- Number: 300 a year, one design for left and right.
- Job: keeps a wafer cassette down by its top flanges when the rotor turns it over, and acts as counterweight.
- Datum: rotor axis, Y up, mm. Flange tops at Y 27.5, reaching X 88; guide face wanted at Y 29. The cassette's walls reach X 80, so nothing may come inside X 83.
- Counterweight: at least 10,500 g·mm per rail in the Y direction.
- Welded between plates 160 apart. At the door end, guide face and inner face run flush into the plate's opening.
- Loads: 11 N of cassette weight; its own pull at 1,800 rpm.
- Room outward to radius 135.
- Deionised water, 20 to 80 °C.

The counterweight sizes this rail, since the cassette's 11 N is nothing. A 12.7 × 19 mm flat bar in 316L, 160 mm long, weighs about 307 g with its centre 38.5 mm above the axis: 11,800 g·mm. A bar only 14.3 mm deep would give about 8,300, too little, so the rail is deep and stays undrilled.

With its inner face at X 83 it covers 5 mm of the flange. Its own pull is about 1,060 N. With welded ends that bends it to some 33 MPa, against 170 MPa yield.

The bar is sawn and its ends milled. Where it meets the door-end plate, 3 mm bevels take welds that are dressed flush. The guide face has one, and so do both side faces, although only the inner one needs it. That way the same rail fits left and right.

CAD program (OpenSCAD, mm):

```openscad
// Side rail. The origin is the bar's middle, which lies at X 89.35 or -89.35 and Y 38.5 from the rotor axis.
// The guide face looks toward -Y, and the door end toward -Z.

$fn = 96;

GAP = 160;
EDGE = 0.5;
BAR_W = 12.7;
RAIL_DEPTH = 19.05;
WELD_BEVEL = 3;  // takes the weld that is dressed flush with the opening of the door-end plate
SIDES = [-1, 1];
bevelled = [[0, -RAIL_DEPTH / 2], for (side = SIDES) [side * BAR_W / 2, 0]];

module bar_profile() {
    hull() {
        square([BAR_W - 2 * EDGE, RAIL_DEPTH], center = true);
        square([BAR_W, RAIL_DEPTH - 2 * EDGE], center = true);
    }
}

module bar() {
    difference() {
        linear_extrude(GAP, center = true)
            bar_profile();
        for (p = bevelled)
            translate([p[0], p[1], -GAP / 2])
                rotate([90, 0, atan2(p[1], p[0])])
                    linear_extrude(2 * RAIL_DEPTH, center = true)
                        circle(WELD_BEVEL, $fn = 4);
    }
}

bar();
```
